Wires run through the middle of a hollow robot joint whose motor shaft spins at 2950 rpm. This tube shields them from it. It turns with the slow output and carries the output's magnetic encoder ring at its far end.

z = 0 is the inner face of the output flange, z into the joint.

- Flange: a 28 mm bore, 8 mm deep, from z = 0 to -8.
- Thin ball bearing in the motor shaft: 30 mm bore, z = 105.5 to 109.5. The tube is pushed in from the flange side and must not load the balls.
- Motor shaft beyond it: 31 mm bore up to z = 149.
- Encoder ring: 28 mm bore, seated at z = 154. Ring and ring nut together take 5 mm, and they come off for service.

Plugs that pass a 22 mm hole must also pass the tube. It carries no torque. Two per arm, 600 a year.

The bearing's 30 mm and the plugs' 22 mm leave room for a thin wall. I choose a 25 mm bore, which gives 2.5 mm along most of the length. Stainless 304 tube is hardly magnetic beside the encoder ring and needs no coating on its fits. It is turned, threaded and centreless ground.

The tube is 167 mm long. Its first 8 mm are 27.98 mm across and are bonded in the flange; the step behind them stops at z = 0. The journal is 29.98 mm, a sliding fit in the bearing. Past the bearing it drops to 29.9 mm, so the tube slides through freely and meets the close fit only in the last few millimetres.

At z = 154 a shoulder seats the encoder ring. The end beyond it has an M28 x 0.5 thread for the nut, and the fine pitch spares the 1.5 mm wall. Both mouths are eased for the wires.

The model, in CadQuery:

```python
"""Large cable tube. z = 0 here is the mouth of the joint's housing; the output flange's inner face, the brief's z = 0, lies at z = -7."""

import cadquery as cq

LEAD_IN = 0.5
SEAM = 1  # running gap at each joint
CAN_WALL = 9
PILOT_H = 2
RING_H = 5
TUBE_PLAY, TUBE_RELIEF, TUBE_BEARING_W = 0.02, 0.1, 4  # the cable tube slides into its bearing (g6), so that no force passes the balls, and is relieved behind it

# The large joint. z runs from the housing's mouth, where the output is, in to the cap
seat, body_l = 22, 40
pilot, web = 6, 8
stack, winding = 33, 6.5
brake_l = 19
tube = (30, 25, 28)

back = seat + body_l  # back of the reducer
stack0 = back + PILOT_H + 1 + winding
stack1 = stack0 + stack
wall0 = stack1 + winding + 1
can_end = wall0 + CAN_WALL
brake_end = can_end + brake_l
ring_z = brake_end + 1  # of the motor's encoder ring
tube_collar = ring_z + RING_H + 1  # the shoulder of the output's ring
tube_end = tube_collar + RING_H
tube_seat = stack1 - 2 - TUBE_BEARING_W
tube_start = -SEAM - pilot - web


def tube_section():
    """One end is bonded in the output flange, the other takes the output's encoder ring and its nut; both mouths are eased for the wires."""
    journal, relief, bore, end = (tube[0] - TUBE_PLAY) / 2, (tube[0] - TUBE_RELIEF) / 2, tube[1] / 2, tube[2] / 2
    start, collar, spigot, seat_end = tube_start, -SEAM - pilot, end - TUBE_PLAY / 2, tube_seat + TUBE_BEARING_W + 1
    return [(bore + LEAD_IN, start), (spigot, start), (spigot, collar), (journal, collar), (journal, seat_end), (relief, seat_end + 1), (relief, tube_collar),
            (end, tube_collar), (end, tube_end), (bore + 0.2, tube_end), (bore, tube_end - 1), (bore, start + 2)]


result = cq.Workplane("XZ").polyline(tube_section()).close().revolve(360, (0, 0, 0), (0, 1, 0))
```
